- Holds a robot's 9 g head-pan servo down on a 1.52 mm sheet-metal deck.
- Datum: servo axis; z = 0 on the deck's underside; the servo's tail points to -y.
- The servo hangs through a window in the deck: case x = ±6, y = 6 to -17, reaching 14.5 below the deck. Its tabs, 2.5 thick, rest on top.
- Two self-tapping screws, 1.7 x 10, come down through tabs and clearance slots in the deck at x = 0, y = 8.5 and -19.5. The deck gives them no thread.
- The servo's lead leaves its nose 11.5 below the deck, with a plug already fitted.
- Other leads pass through the deck from x = -10 and x = 9.5 outward.
- Load: 0.16 N m at stall; head and neck together weigh about 65 g.
- One per robot, 30 a year; indoors.

This part is a nut for two screws, shaped so that it can be fitted round a servo with a plug on its lead. A closed frame would have to be threaded over the plug, so I make it a C, open on one side, that slides in under the deck from the side.

It is 6 mm thick. The 10 mm screws lose 2.5 mm in the tabs and 1.52 mm in the deck, and the remaining 6 mm goes into the clamp. About 1.4 mm of that is the screw's point, so 4.6 mm of full thread bites: 2.7 times the screw's diameter, which is enough. The lead leaves 5.5 mm below it.

The ends are 5.5 mm deep, with 1.35 mm pilots. They leave about 1.6 mm of plastic between pilot and servo. The spine that joins them is 2.5 mm thick and keeps the clamp within x = -8.8 to 4, clear of the other leads.

Stall torque over 28 mm between screws is 6 N, which ABS holds easily. It prints flat and without supports.

CAD program (FreeCAD, mm):

```python
"""Servo clamp. A C that slides round the pan servo from the side, above its lead, and takes its two screws from under the deck.
Here z = 0 is the clamp's own underside; the deck's underside is at z = 6."""

import FreeCAD as App
import Part
from FreeCAD import Vector

PLAY = 0.3  # round a printed or laser-cut seat
TAB_PILOT = 1.35
MICRO_HALF, MICRO_NOSE, MICRO_TAIL = 6.0, 6.0, 17.0
MICRO_HOLES = (8.5, -19.5)
CLAMP_T = 6.0


def block(x0, x1, y0, y1):
    return Part.makeBox(x1 - x0, y1 - y0, CLAMP_T, Vector(x0, y0, 0))


clamp = block(-8.8, 4, MICRO_HOLES[1] - 3.2, MICRO_HOLES[0] + 3.2)
clamp = clamp.makeFillet(2, [e for e in clamp.Edges if e.BoundBox.ZLength > CLAMP_T / 2])

mouth = block(-MICRO_HALF - PLAY, MICRO_HALF, -MICRO_TAIL - 0.2, MICRO_NOSE + 0.2)
clamp = clamp.cut(mouth)
for y in MICRO_HOLES:
    clamp = clamp.cut(Part.makeCylinder(TAB_PILOT / 2, CLAMP_T, Vector(0, y, 0)))

result = clamp
Part.show(result)
```
